- Job: common ground for two robot arms and a camera mast on a lab bench. It keeps them in fixed positions to each other.
- Datum: centre of the top face, x along the bench, y to the rear.
- Arm feet, 80 mm square, centred at x = ±262.5, y = 0. Each takes four M5 screws on a 70 mm square.
- Mast, 40 mm square, at (0, 60). Its angles take M5 screws at x = ±52.5, y = 35 and 70.
- Three posts with M5 studs 9 mm long at (-332.5, 35), (-122.5, 35) and (87.5, 35). They must not touch the bench.
- Users will add fixtures of their own.
- Four M5 screws come up through the bench, with about 150 N on each.
- Each arm tips its foot with up to 36 N m.
- A control box stands from x = 394 outward.
- Dry room; 100 a year.

Every listed screw falls on one 35 mm grid: the feet span two pitches and the arms stand 15 pitches apart. So I thread the whole grid, 22 by 5 holes, and users get the spare ones for fixtures. The outer holes lie 12.5 mm from every edge, which makes the plate 760 x 165 mm and leaves 14 mm to the box.

Thickness is 10 mm. That hides the 9 mm studs and gives an M5 thread almost two diameters. An arm's 36 N m, tipping over the foot's edge 75 mm from the far screws, pulls 36 / 0.075 / 2 = 240 N on each, which is light for M5.

The outline is laser-cut from 6061 plate, then the holes are tapped through. They are countersunk 0.3 mm on both faces, because screws enter from above and from the bench. The rim has a 0.5 mm chamfer and the corners a 5 mm radius. The plate is anodised and weighs 3.3 kg.

The part in build123d (millimetres):

```python
"""Plate. The origin is the centre of its underside; the top face, the brief's datum, lies at z = 10."""

from build123d import *

LEAD_IN = 0.3
EDGE_BREAK = 0.5
PLATE = (760, 165, 10)
GRID, COLUMNS, ROWS = 35, 22, 5


def spun(profile):
    """The solid of an (r, z) profile."""
    return Solid.revolve(Face(Wire.make_polygon([(r, 0, z) for r, z in profile])), 360, Axis.Z)


length, width, thick = PLATE
m, mouth = 5, 5 + 2 * LEAD_IN  # M5, countersunk on both faces
hole = spun([(0, 0), (mouth / 2, 0), (m / 2, LEAD_IN), (m / 2, thick - LEAD_IN), (mouth / 2, thick), (0, thick)])
with BuildPart() as part:
    with BuildSketch():
        RectangleRounded(length, width, 5)
    extrude(amount=thick)
    chamfer(part.edges().filter_by(Plane.XY), EDGE_BREAK)
    with GridLocations(GRID, GRID, COLUMNS, ROWS):
        add(hole, mode=Mode.SUBTRACT)

result = part.part
```
